In the suction fan of a robot vacuum, this part covers the open side of the impeller and leads the air into it. The impeller is ABS and has nine backward-curved vanes, about 1.2 mm thick at their tops. They run from 11.8 to 25.7 mm radius, and their tops lie in one plane, from which heights count. The air enters through an eye of 26 mm. A fixed lid, 1.6 mm thick, has its underside at 2.0 mm and a hole of 29.6 mm round the eye; air that slips back through this gap is lost suction. The spiral casing comes as near as 27.8 mm to the axis. The fan turns at up to 17,000 rpm in dusty air. Volume: 60,000 a year.

Leakage at the eye is what the shape has to limit. A neck, 1.2 mm thick, rises round the 26 mm eye to 3.2 mm and so stands inside the lid's hole with a gap of only 0.6 mm. The disc below it is 1.2 mm thick and passes 0.8 mm under the lid.

I mould it in ABS like the impeller, so the two can be welded along the vanes' tops. A rim 0.9 mm deep drops over the vanes' outer ends and centres the shroud for welding. The edge between eye and vanes is bevelled by 0.6 mm to ease the turn of the air.

The outside is 53.6 mm across, 1.0 mm clear of the casing. At 17,000 rpm the rim moves at 48 m/s; the hoop stress is 1,050 × 48² = 2.4 MPa.

The model, in CadQuery:

```python
"""Impeller shroud."""

import cadquery as cq

IMPELLER_D = 52
IMPELLER_EYE = 26
DISC_T = 1.2

r, eye = IMPELLER_D / 2, IMPELLER_EYE / 2
shroud = (
    cq.Workplane("XZ")
    .polyline([(eye + 0.6, 0), (r - 0.3, 0), (r - 0.2, -0.9), (r + 0.8, -0.9), (r + 0.8, DISC_T),
               (eye + 1.3, DISC_T), (eye + 1.2, 3.2), (eye, 3.2), (eye, 0.6)])
    .close()
    .revolve(360, (0, 0), (0, 1))
)

result = shroud
```
